This body carries the motor, lead screw and slider of a tiny aircraft servo, and mounts flat on a circuit board. Datum: board face, over the screw, at the gear end; x runs rearward, mm.

- Screw: axis 2.5 from the board; journals 0.8 front, 0.55 rear. Its 1.4 thrust noses face inward at x = -0.05 and 16.65.
- Slider: 4.3 long, mid-stroke x = 8.3, travel ±4.55. Above the screw's axis it is 2.74 wide from 0.55 to 1.3; below, 1.84 wide to -0.65, then a 0.94 tab to -2.9. Its contacts wipe tracks on the board.
- Motor: axis 4.0 beside the screw; can 4.0 x 7.5, shoulder at x = 1.1, nose 2.6 across. It enters from the rear with a 1.94 pinion.
- Four thread-forming screws, 0.8 to 0.9.
- Load: 3 N along x at the tab.
- 0 to 50 °C, damp; no glue; 200,000 a year.

One moulding has to align the screw, slider and motor, and also spring open for the motor. Nylon does both; it is conditioned before assembly so that it grows less afterwards.

The channel is 16.6 mm long: 15.2 mm inside and two 0.7 mm end walls. Their plain bores, 0.85 and 0.6 mm, give 0.05 mm of play. Thrust faces on the outside are sunk 0.05 mm before draft, about 0.03 mm at the screw, to hold grease. Inside, a guide, a trough and a slot follow the slider's three widths with 0.08 mm a side before draft. The end walls stand 0.25 mm back from the board, clear of its tracks.

The saddle's 2.62 mm bore pilots the motor's nose, and lets the pinion through. Two crowned hoops and three crush ribs grip the can by 0.1 mm. A 0.15 mm lip catches its rear rim, so no glue is needed.

Four ears have 0.7 mm pilots. Channel, cradle and ears draft 0.5° from the mounting face.

CAD program (build123d, mm):

```python
"""Frame. Origin on the mounting face, over the screw, at the gear end."""

import math
from build123d import *

AXIS_DEPTH = 2.5
CENTRES = 4.0  # from the screw to the motor
DRAFT = 0.5
LEAD_IN = 0.08
RIBS = 3  # in the motor's seat
ROOT_R = 0.1
CHANNEL_L, CHANNEL_W, CHANNEL_H, CHANNEL_R = 16.6, 4.3, 3.9, 0.7
END_WALL = 0.7
GUIDE_W, GUIDE_DEPTH, GUIDE_R = 2.9, 2.1, 0.2
TROUGH_W, TROUGH_DEPTH = 2.0, 3.3
SLOT_L, SLOT_W, SLOT_R = 15.0, 1.1, 0.3
RELIEF_H = 0.25  # the end walls stand clear of the host's tracks
BEARING_PLAY, BEARING_LEAD = 0.05, 0.03  # on the diameter of each journal, and the broken edge of each bore
SPOT_D, SPOT_DEPTH = 1.6, 0.05  # thrust faces without draft, sunk to hold their grease
CRADLE_X0, CRADLE_X1, CRADLE_Y, CRADLE_H = 0.2, 9.0, 6.6, 1.6
BAR_W = 1.3
WINDOW_Y0, WINDOW_Y1 = 2.1, 5.95
SADDLE_X, SADDLE_Y = 0.25, 6.3
SADDLE_PLAY = 0.02  # round the motor's nose, which it pilots
SEAT_D, SEAT_GRIP, SEAT_RIB = 4.02, 3.9, 0.3  # three crush ribs in the sprung hoops and bars grip the can by 0.1
SEAT_MOUTH = 4.08  # the motor's way in along the channel's wall
CATCH_W, CATCH_H, CATCH_PLAY = 2.2, 0.15, 0.05  # a lip under the rear bar; the hoops spring the can up in front of it
CATCH_LAND = 0.05
HOOP_W, HOOP_PITCH, HOOP_D = 1.3, 3.5, 5.0
CROWN_W, CROWN_H, CROWN_R, CROWN_BLEND = 2.1, 2.9, 0.45, 0.25
NOTCH_W, NOTCH_H, NOTCH_R = 1.0, 2.35, 0.15
EAR_R, EAR_BLEND = 0.85, 0.3
EAR_HOLE = 0.7  # pilot for the host's thread-forming screws of 0.8 to 0.9 mm
EAR_Y, EAR_H = -2.6, 1.8  # the two ears beside the channel
EARS = [(EAR_R, EAR_Y), (CHANNEL_L - EAR_R, EAR_Y), (CRADLE_X0 + EAR_R, CRADLE_Y), (CRADLE_X1 - EAR_R, CRADLE_Y)]
HOOP_XS = [(CRADLE_X0 + CRADLE_X1 + side * HOOP_PITCH) / 2 for side in (-1, 1)]
SCREW_D = 0.8
TAIL_D = 0.55
BEARINGS = [(0, 1, SCREW_D + BEARING_PLAY), (CHANNEL_L, -1, TAIL_D + BEARING_PLAY)]  # the wall's outer face, the way in, the bore
MOTOR_X = 1.1
CAN_D = 4.0
CAN_L = 7.5
NOSE_D = 2.6
LOW = (Align.CENTER, Align.CENTER, Align.MIN)


def across(x):
    """A plane square to the screw at x; its sketch coordinates are y and z."""
    return Plane.YZ.offset(x)


def corners(sketch, places):
    """The sketch's corners at these places."""
    return [v for v in sketch.vertices() if any(math.dist((v.X, v.Y), place) < 1e-4 for place in places)]


def lead_in(bore, at, into, size=LEAD_IN):
    """The cone that breaks the mouth of a bore."""
    return Solid.make_cone(bore / 2 + size, bore / 2, size, Plane(at, z_dir=into))


def eared_sketch(x0, x1, wall_y, ear_y):
    """The rim from the screw out to a wall, with an ear blended into each end."""
    with BuildSketch() as rim:
        with Locations(((x0 + x1) / 2, wall_y / 2)):
            Rectangle(x1 - x0, abs(wall_y))
        for x in (x0 + EAR_R, x1 - EAR_R):
            with Locations((x, ear_y)):
                Circle(EAR_R)
            with Locations((x, ear_y / 2)):
                Rectangle(2 * EAR_R, abs(ear_y))
        fillet(corners(rim, [(x0 + 2 * EAR_R, wall_y), (x1 - 2 * EAR_R, wall_y)]), EAR_BLEND)
    return rim.sketch


def ribbed_bore(bore, grip, rib, angle):
    """A bore with round crush ribs that stand in to the grip's diameter."""
    with BuildSketch() as ribbed:
        Circle(bore / 2)
        with PolarLocations((grip + rib) / 2, RIBS, angle):
            Circle(rib / 2, mode=Mode.SUBTRACT)
    return ribbed.sketch


def seat_sketch():
    """The motor's seat, with the notch that lets the hoops' crowns spring."""
    bore = ribbed_bore(SEAT_D, SEAT_GRIP, SEAT_RIB, 90)
    with BuildSketch() as seat:
        with Locations((CENTRES, -AXIS_DEPTH)):
            add(bore)
            RectangleRounded(NOTCH_W, NOTCH_H, NOTCH_R, align=(Align.CENTER, Align.MAX))
    return seat.sketch


def make_channel_room():
    """The channel's inside: a guide for the slider's foot, a trough for its nut, the slot, and the reliefs in the end walls."""
    length = CHANNEL_L - 2 * END_WALL
    with BuildPart() as room:
        for width, depth in ((GUIDE_W, GUIDE_DEPTH), (TROUGH_W, TROUGH_DEPTH)):
            with BuildSketch():
                with Locations((CHANNEL_L / 2, 0)):
                    RectangleRounded(length, width, GUIDE_R)
            extrude(amount=-depth, taper=DRAFT)
            fillet(room.edges().group_by(Axis.Z)[0], ROOT_R)
        with BuildSketch(Plane.XY.offset(-TROUGH_DEPTH)):
            with Locations((CHANNEL_L / 2, 0)):
                RectangleRounded(SLOT_L, SLOT_W, SLOT_R)
        extrude(amount=TROUGH_DEPTH - CHANNEL_H, taper=DRAFT)
        with BuildSketch():
            with Locations((CHANNEL_L / 2, 0)):
                Rectangle(CHANNEL_L + END_WALL, GUIDE_W)
        extrude(amount=-RELIEF_H, taper=DRAFT)
    return room.part


def make_window():
    """The opening between the cradle's two cross bars."""
    with BuildPart() as window:
        with BuildSketch():
            with Locations((CRADLE_X0 + BAR_W, WINDOW_Y0)):
                RectangleRounded(CRADLE_X1 - CRADLE_X0 - 2 * BAR_W, WINDOW_Y1 - WINDOW_Y0, GUIDE_R, align=Align.MIN)
        extrude(amount=-AXIS_DEPTH, taper=DRAFT)
    return window.part


def make_motor_room():
    """The motor's seat, and its way in along the channel's wall, which widens to the rear."""
    seat = seat_sketch()
    with BuildPart() as room:
        with BuildSketch(across(MOTOR_X)):
            add(seat)
        extrude(amount=CHANNEL_L - MOTOR_X)
        add(Solid.make_cone(SEAT_GRIP / 2 - LEAD_IN / 2, SEAT_MOUTH / 2, 3 * LEAD_IN, Plane((CRADLE_X1 - 3 * LEAD_IN, CENTRES, -AXIS_DEPTH), z_dir=(1, 0, 0))))
        with BuildSketch(across(CRADLE_X1)):
            with Locations((CENTRES, -AXIS_DEPTH)):
                Circle(SEAT_MOUTH / 2)
        extrude(amount=CHANNEL_L - CRADLE_X1, taper=-DRAFT)
    return room.part


def make_catch():
    """The lip behind the can: square toward the motor, with a ramp to the rear."""
    x, low = MOTOR_X + CAN_L + CATCH_PLAY, -AXIS_DEPTH - CATCH_H
    end = CRADLE_X1 - LEAD_IN / 2
    with BuildPart() as catch:
        with BuildSketch(across(x)):
            with Locations((CENTRES, -AXIS_DEPTH)):
                Rectangle(CATCH_W, AXIS_DEPTH, align=(Align.CENTER, Align.MIN))
            with Locations((CENTRES, low)):
                Circle(CAN_D / 2, mode=Mode.SUBTRACT)
        extrude(amount=end - x)
        ramp = Plane((x + CATCH_LAND, CENTRES, low), z_dir=(1, 0, 0))
        add(Solid.make_cone(CAN_D / 2, SEAT_MOUTH / 2 + CATCH_H, end - x - CATCH_LAND, ramp), mode=Mode.SUBTRACT)
    return catch.part


def make_bearing_room(x, way, bore):
    """A plain bearing through an end wall, with its sunk thrust face."""
    outside = Plane((x, 0, -AXIS_DEPTH), z_dir=(way, 0, 0))
    with BuildPart() as room:
        with Locations(outside):
            Cylinder(SPOT_D / 2, SPOT_DEPTH, align=LOW)
            Cylinder(bore / 2, 1.5 * END_WALL, align=LOW)
        add(lead_in(bore, outside.offset(SPOT_DEPTH).origin, outside.z_dir, BEARING_LEAD))
    return room.part


cradle, ears = eared_sketch(CRADLE_X0, CRADLE_X1, CRADLE_Y, CRADLE_Y), eared_sketch(0, CHANNEL_L, -CHANNEL_W / 2, EAR_Y)
rooms = [make_channel_room(), make_window(), make_motor_room()]
catch, bearings = make_catch(), [make_bearing_room(*bearing) for bearing in BEARINGS]
with BuildPart() as frame:
    # Channel
    with BuildSketch():
        with Locations((CHANNEL_L / 2, 0)):
            Rectangle(CHANNEL_L, CHANNEL_W)
    extrude(amount=-CHANNEL_H, taper=DRAFT)
    fillet([edge for edge in frame.edges() if edge.center().Z < 0], CHANNEL_R)

    # Cradle and ears
    extrude(cradle, amount=-CRADLE_H, taper=DRAFT)
    extrude(ears, amount=-EAR_H, taper=DRAFT)

    # Front saddle: it pilots the motor's nose and stops the can's shoulder
    with BuildSketch(across(SADDLE_X)):
        with Locations((GUIDE_W / 2, -AXIS_DEPTH)):
            Rectangle(SADDLE_Y - GUIDE_W / 2, AXIS_DEPTH - CRADLE_H / 2, align=Align.MIN)
    extrude(amount=MOTOR_X - SADDLE_X)

    # Two hoops with raised crowns
    with BuildSketch(*[across(x) for x in HOOP_XS]) as hoop:
        with Locations((CENTRES, -AXIS_DEPTH)):
            Circle(HOOP_D / 2)
            RectangleRounded(CROWN_W, CROWN_H, CROWN_R, align=(Align.CENTER, Align.MAX))
            Rectangle(HOOP_D, HOOP_D, align=(Align.CENTER, Align.MIN), mode=Mode.SUBTRACT)
            Rectangle(HOOP_D, AXIS_DEPTH - CRADLE_H / 2, align=(Align.CENTER, Align.MIN))
        shoulder = -AXIS_DEPTH - math.sqrt(HOOP_D**2 - CROWN_W**2) / 2
        fillet(corners(hoop, [(CENTRES + side * CROWN_W / 2, shoulder) for side in (-1, 1)]), CROWN_BLEND)
    extrude(amount=HOOP_W / 2, both=True)

    # Rooms for slider and motor
    add(rooms, mode=Mode.SUBTRACT)
    with BuildSketch(across(0)):
        with Locations((CENTRES, -AXIS_DEPTH)):
            Circle((NOSE_D + SADDLE_PLAY) / 2)
    extrude(amount=MOTOR_X, mode=Mode.SUBTRACT)
    add(lead_in(NOSE_D + SADDLE_PLAY, (MOTOR_X, CENTRES, -AXIS_DEPTH), (-1, 0, 0)), mode=Mode.SUBTRACT)
    add(catch)

    # Plain bearings in both end walls, and the mounting holes
    add(bearings, mode=Mode.SUBTRACT)
    with Locations(*EARS):
        CounterSinkHole(EAR_HOLE / 2, EAR_HOLE / 2 + LEAD_IN, EAR_H, 90)

result = frame.part
```
